Both handles of a hand crimping tool are pairs of hardened plates that need permanent spacers. One of the spacers also serves as the pivot of a ratchet pawl.

- Hold two 2.5 mm plates 6.2 mm apart, face to face.
- Holes in the plates: 3 mm, plain, without countersinks.
- The pawl is 6 mm wide with a 4.5 mm bore and must swing freely between the plates.
- Worst load: 2 kN across the pivot, when a hard squeeze is released in mid-stroke and the pawl holds it.
- Plastic grips slide over most of the ends, with a bore that comes within 7 mm of the handle's middle plane.
- Five per tool, 100,000 a year, all alike.

The spacing should come from the part itself, so I use a shouldered rivet. The 6.2 mm long shoulder stops both plates, and the 6 mm pawl keeps 0.2 mm of end play. Its diameter is 4.4 mm, which leaves 0.1 mm in the pawl's bore.

The 3 mm ends pass through the plates. Two of them share the pawl's load: 2,000 / 14.1 mm² = 142 MPa in shear. Soft drawn 23MnB4 with 450 MPa yield stands about 260 MPa, and it can still be spread from 3 to 4.5 mm to form the heads. A hardened pin could not.

At 100,000 a year, cold heading from wire is the natural process: the shoulder is upset and the ends are extruded. A spinning head then sets each end over its plate. The finished heads are 0.7 mm high, 6.3 mm from the middle plane, so the grips pass over them with 0.7 mm to spare.

CAD program (FreeCAD, mm):

```python
"""Shoulder rivet."""

import FreeCAD as App
import Part
from FreeCAD import Vector

PLATE_T = 2.5
GAP = 6.2
FACE = GAP / 2 + PLATE_T
CHAMFER = 0.2
SHOULDER_RIVET = (4.4, 3, 4.5)
HEAD_H = 0.7


def turned(half):
    """A round piece whose ends are alike, from the corners (r, z) of its upper half."""
    upper = [*half, (0, half[-1][1])]
    lower = [(r, -z) for r, z in reversed(upper)]
    points = [Vector(r, 0, z) for r, z in upper + lower]
    profile = Part.Face(Part.makePolygon(points + points[:1]))
    return profile.revolve(Vector(0, 0, 0), Vector(0, 0, 1), 360)


def shouldered(shoulder, end, head):
    return turned([(shoulder / 2, GAP / 2), (end / 2, GAP / 2), (end / 2, FACE), (head / 2, FACE), (head / 2 - CHAMFER, FACE + HEAD_H)])


result = shouldered(*SHOULDER_RIVET)
Part.show(result)
```
